Three free-running rollers guide stretch film, 500 mm wide, through the carriage of a pallet wrapper, and each needs a body, 900 a year. Each turns on two sealed ball bearings, 10 x 26 x 8 mm, held against shoulders 516 mm apart on a fixed axle that is 13 mm thick between them, with plates at least 536 mm apart beyond its ends. The film can pull with 150 N on both sides of a roller, 300 N together, and at the tightest place the axis is 57 mm from that of a driven roller 76 mm across.

The film has to spin these rollers itself, so they should be light. Aluminium 6061 tube, 32 mm outside and 24 mm inside, weighs 0.5 kg. Under 300 N it bends with about 21 N m, which gives 9 MPa and a sag near 0.2 mm. At the tightest place the 32 mm body leaves 3 mm to the driven roller.

It is turned at both ends, because the bearing seats decide how true it runs. The seats are 25.99 mm for a light press on the 26 mm rings, with 3 mm of wall left round them.

Each seat is 8.2 mm deep for an 8 mm bearing. The axle's shoulders alone then space the bearings, and the tube can't squeeze them sideways. At 532 mm long the body is flush with the bearings' outer faces and has at least 2 mm to the plate at each end. The outer edges are chamfered by 0.5 mm, so that they don't cut the film.

The part in CadQuery (millimetres):

```python
"""Idler tube."""

import cadquery as cq

TIGHT = 0.02  # a bearing's outer ring in its seat, N7
FLOOR_Z = 78
ROOF_Z = 631
ARM_LOW, ARM_HIGH, ARM_T = FLOOR_Z + 4, ROOF_Z - 9, 4
IDLER_D, IDLER_BORE, IDLER_BEARING = 32, 24, (10, 26, 8)  # 6000
IDLER_L = ARM_HIGH - ARM_LOW - ARM_T - 4


def make_idler_tube():
    seat, width = IDLER_BEARING[1] - TIGHT / 2, IDLER_BEARING[2] + 0.2  # the axle alone spaces the bearings
    return (
        cq.Workplane("XY")
        .circle(IDLER_D / 2)
        .extrude(IDLER_L)
        .faces("<Z or >Z")
        .edges()
        .chamfer(0.5)
        .faces(">Z")
        .workplane()
        .hole(IDLER_BORE)
        .faces(">Z")
        .workplane()
        .hole(seat, width)
        .faces("<Z")
        .workplane()
        .hole(seat, width)
        .faces("<Z or >Z")
        .edges(cq.selectors.RadiusNthSelector(0))
        .chamfer(0.3)
    )


result = make_idler_tube()
```
